Outermost fixed piece of a robot's wrist: it carries the shaft seal round the rotating tool flange and covers the reducer behind it. Hosed down daily, 400 a year.

Zero is the face it sits on, forward positive. That face is 108 mm across, has an O-ring about 80 mm in diameter, and clearance holes for twelve M4 cap screws on a 100 mm circle, which also clamp the parts behind. The reducer's case, 70 mm in diameter, reaches 11 mm, and its screw heads reach 14, within a 67.5 mm circle. The tool flange's sealing track is 60.6 mm in diameter, from 19 to 30.5 mm. The seal is 60 x 70 x 7 and is pressed in from the front. Bending on the wrist reaches 70 N·m. The fitters also need a visible mark here for the flange's zero position.

The ring is a turned sleeve with a foot. The foot is 108 mm across and 7 thick, with twelve 4.5 mm holes. At 70 N·m of bending the most loaded screw sees only about 4 × 70 / (12 × 0.1) = 230 N, so M4 is ample. Above the foot the body drops to 92 mm, which leaves 0.5 mm beside the 7 mm screw heads.

Inside, a 70 mm bore slips over the reducer's case and clears its screw heads, up to 16 mm. A lip of 64 mm follows, 1.7 mm clear of the flange's track. It is the shoulder that the seal is pressed against, in a second 70 mm bore from 23 to 30 mm, right on the track. The outer edge has a 2.5 mm chamfer, so sealant wipes off.

A notch in the front face, 3 wide and 1 deep, is the zero mark. The ring is of stainless steel 1.4301 (304), left bare. Blackened C45 is cheaper and easier to turn, and stiff enough to keep the seal's seat round, but it fails the daily hosing: blackening is a thin oxide film that protects only while it is oiled, and water soon washes the oil off. Such a ring would rust, round the seal's seat too. The stainless steel is nearly as stiff, so it keeps the seat round at the same sizes. Plain steel rusts faster where it touches stainless, though, and the piece under the foot shows a 5 mm rim of blackened C45 to the same water. I've asked its designer for a rustproof steel there too.

CAD program (CadQuery, mm):

```python
"""Retaining ring, of stainless steel 1.4301 (304), left bare. The face it sits on is at z = 7 here, so heights are 7 more than those counted from that face; +z is forward."""

import cadquery as cq

LEAD_IN = 0.6

CLEARANCE = {3: 3.4, 4: 4.5, 5: 5.5, 6: 6.6, 8: 9, 10: 11, 12: 13.5}
RING_BOLTS = (100, 12, 4)  # bolt circle, count, thread


def start(d, z, size=LEAD_IN):
    """The lower end of a diameter, chamfered; a bore takes a negative size."""
    return [(d - 2 * size, z), (d, z + abs(size))]


def end(d, z, size=LEAD_IN):
    return [(d, z - abs(size)), (d - 2 * size, z)]


J6_CASE = (70, 18)
RING_D, RING_BODY, RING_AT, J6_SEAL = 108, 92, (2, 7, 14, 37), (60, 70, 7)  # heights in RING_AT: the wrist's face, the face the ring sits on, the seat of the screw heads, the ring's front

# corners (diameter, height) from the lower end up
outside = [*start(RING_D, RING_AT[1], 0.4), *end(RING_D, RING_AT[2]), (RING_BODY, RING_AT[2]), *end(RING_BODY, RING_AT[3], 2.5)]
inside = [*start(J6_CASE[0], RING_AT[1], -0.4), (J6_CASE[0], 23), (64, 23), (64, RING_AT[3] - J6_SEAL[2]), (J6_SEAL[1], RING_AT[3] - J6_SEAL[2]), *end(J6_SEAL[1], RING_AT[3], -0.4)]

ring = (
    cq.Workplane("XZ")
    .polyline([(d / 2, z) for d, z in outside + inside[::-1]])
    .close()
    .revolve(360, (0, 0), (0, 1))
)

# screw holes
bolt_circle, count, thread = RING_BOLTS
screw_holes = (
    cq.Workplane("XY", origin=(0, 0, RING_AT[1]))
    .polarArray(bolt_circle / 2, 0, 360, count)
    .circle(CLEARANCE[thread] / 2)
    .extrude(RING_AT[2] - RING_AT[1] + 1)
)

# J6 zero mark
zero_mark = (
    cq.Workplane("XY", origin=(0, 0, RING_AT[3] - 1))
    .center((38 + 48) / 2, 0)
    .slot2D(48 - 38 + 3, 3)
    .extrude(2)
)

result = ring.cut(screw_holes).cut(zero_mark)
```
